This is the left side member of the foot half of a sun lounger's frame. Measure from its head end, where it butts against the other half. A splice plate bolts to its inner face with M6 bolts at 20 and 70 mm, 4 mm below mid-height. At 906 mm it meets the flat face of a corner leg, and a 50 mm high corner channel is welded to its inner face 22 to 51 mm short of that end. Wooden panels lie on top, held by 4.8 x 65 mm screws from below at 55, 345, 655, 755 and 880 mm; the screws must reach 14 mm into the wood. It is supported 20 mm before its head end and at the leg, and a person sitting on the edge puts 880 N anywhere between. It lives outdoors. The shop needs 5,000 a year.

The supports are about 946 mm apart, so 880 N gives up to 208 Nm. I use 304 stainless tube, 50 x 20 x 1.5 mm, on edge: 50 mm matches the corner channel, and the stress in the whole section is about 89 MPa. The worst place is the panel screw at 345 mm, where both flanges are drilled: about 110 MPa against a yield of 205.

A screw pulled up against a thin tube would crush it. So each panel screw has a 6 mm hole in the top wall and an 8.5 mm hole in the bottom wall. An 8 mm sleeve goes in from below and stands on the inside of the top wall, and the screw's head bears on the sleeve. A 1.5 mm wall is too thin to tap, so the two splice bolts get 9 mm holes for M6 rivet nuts, in the inner wall only; the outside stays clean. The tube is sawn square at 906 mm, drilled in a jig and passivated after welding.

CAD program (CadQuery, mm):

```python
"""Foot rail left.

y runs from the head end of the whole frame, so this rail's own head end is at y = 1030.
x and z run from the middle of the tube, with x towards its inner face and z up.
"""

import cadquery as cq

LENGTH = 2000
OVERHANG = 12
FRAME_L = LENGTH - 2 * OVERHANG
RAIL_W, RAIL_H, LEG, TUBE_R, SEAM_Y = 20, 50, 40, 2.5, 1030
WALL = 1.5
SEAT_SCREWS_Y = (790, 980, 1085, 1375, 1685, 1785, 1910)
RIVNUT_D = 9
SEAT_SLEEVE_D = 8
SLEEVE_PLAY = 0.5
SEAT_HOLE = 6
SPLICE_BOLTS = (-70, -20, 20, 70)
SPLICE_DROP = 4
RIVNUTS_Y = [SEAM_Y + y for y in SPLICE_BOLTS]
LEFT = -1


def tube(plane, w, h, start, end):
    stock = cq.Workplane(plane).workplane(offset=start)
    outer = stock.rect(w, h).extrude(end - start).edges("|Y").fillet(TUBE_R)
    inner = (
        stock.rect(w - 2 * WALL, h - 2 * WALL)
        .extrude(end - start)
        .edges("|Y")
        .fillet(TUBE_R - WALL)
    )
    return outer.cut(inner)


side = LEFT
start = SEAM_Y
end = FRAME_L - LEG

seats = cq.Workplane("XY").pushPoints([(0, y) for y in SEAT_SCREWS_Y if start < y < end])
screw_holes = seats.circle(SEAT_HOLE / 2).extrude(RAIL_H, both=True)
sleeve_holes = seats.circle((SEAT_SLEEVE_D + SLEEVE_PLAY) / 2).extrude(-RAIL_H)

rivnut_holes = (
    cq.Workplane("YZ")
    .pushPoints([(y, -SPLICE_DROP) for y in RIVNUTS_Y if start < y < end])
    .circle(RIVNUT_D / 2)
    .extrude(-side * RAIL_W)
)

result = (
    tube("ZX", RAIL_H, RAIL_W, start, end)
    .cut(screw_holes)
    .cut(sleeve_holes)
    .cut(rivnut_holes)
)
```
